Background: a tank of detergent solution, about 108 kg when full, rolls over wet concrete on two of these and two castors. The datum is the wheel's middle plane.

- Axle: fixed, 17 mm. Two sealed bearings 6003 (17 x 35 x 10 mm) run on it, held by circlips so that their outer faces lie 18 mm to each side of the datum.
- Tyre: moulded round the outside, on a seat 183 mm in diameter at the datum and 48 mm wide. It needs a base that it can bond to.
- Load: 300 N steady, 1,200 N when the wheel drops off a sill.
- Water and mild cleaners, 5 to 40 °C.
- Two per sprayer, so 3,000 a year.

Three thousand a year justifies a mould, and polypropylene stands the cleaner and bonds to a suitable soft tyre. The wheel is the same on both sides of its middle plane, so two mould halves draw along the axle with 1° of draft.

A 3.5 mm web joins rim and hub. Twelve ribs on each side, 2.5 mm thick, stiffen it against side knocks without thick sections that would sink. The rim is 3.5 mm thick at the web and thins towards its edges with the draft.

The hub is 36 mm wide, to match the bearings' outer faces. Moulded bores are not true enough for bearings, so both seats are bored afterwards in one chucking, to 34.8 mm for a press fit and 10 mm deep. The 33 mm bore left between them gives each bearing a shoulder. At 1,200 N the seats carry 1,200 / (35 x 20) = 1.7 MPa.

The model, in CadQuery:

```python
"""Wheel."""

from math import atan2, cos, pi, radians, sin, tan
import cadquery as cq

WHEEL_W = 48
DRAFT = 1
RIM_D, RIM_WALL, WEB_T, HUB_D, HUB_W, HUB_BORE = 183, 3.5, 3.5, 41, 36, 33
RIBS, RIB_T, RIB_H, ROOT_R = 12, 2.5, 13, 1
BEARING_W = 10
BEARING_SEAT = 34.8
BEARING_Z = -HUB_W / 2, HUB_W / 2 - BEARING_W


def drafted(length):
    """What a moulded diameter gains or loses over a length."""
    return 2 * length * tan(radians(DRAFT))


def root(angle):
    """A root fillet's reach along the web, and out and up along a leaning wall."""
    setback = ROOT_R * tan(pi / 4 - angle / 2)
    return setback, setback * sin(angle), setback * cos(angle)


def wheel_moulding():
    """The wheel before its bearing seats are bored."""
    half, hub, inside = WHEEL_W / 2, HUB_W / 2, RIM_D - 2 * RIM_WALL
    web = WEB_T / 2
    rim_root = inside / 2
    hub_root = (HUB_D + drafted(hub - web)) / 2

    # The rim's inside gains the draft of the full half width above the web
    rim_reach, rim_lean, rim_rise = root(atan2(drafted(half) / 2, half - web))
    hub_reach, hub_lean, hub_rise = root(radians(DRAFT))

    wheel = (
        cq.Workplane("XZ")
        .moveTo(HUB_BORE / 2, 0)
        .lineTo(RIM_D / 2, 0)
        .lineTo((RIM_D - drafted(half)) / 2, half)
        .lineTo((inside + drafted(half)) / 2, half)
        .lineTo(rim_root + rim_lean, web + rim_rise)
        .tangentArcPoint((rim_root - rim_reach, web), relative=False)
        .lineTo(hub_root + hub_reach, web)
        .tangentArcPoint((hub_root - hub_lean, web + hub_rise), relative=False)
        .lineTo(HUB_D / 2, hub)
        .lineTo((HUB_BORE + drafted(hub)) / 2, hub)
        .close()
        .revolve(360, (0, 0, 0), (0, 1, 0))
    )
    ribs = (
        cq.Workplane("XY")
        .polarArray(HUB_D / 2 - 1, 0, 360, RIBS)
        .rect((inside - HUB_D) / 2 + 2, RIB_T, centered=(False, True))
        .extrude(RIB_H, taper=DRAFT)
    )
    return wheel.union(ribs).mirror("XY", union=True)


wheel = wheel_moulding()
for z in BEARING_Z:
    seat = cq.Workplane("XY", origin=(0, 0, z)).circle(BEARING_SEAT / 2).extrude(BEARING_W)
    wheel = wheel.cut(seat)

result = wheel
```
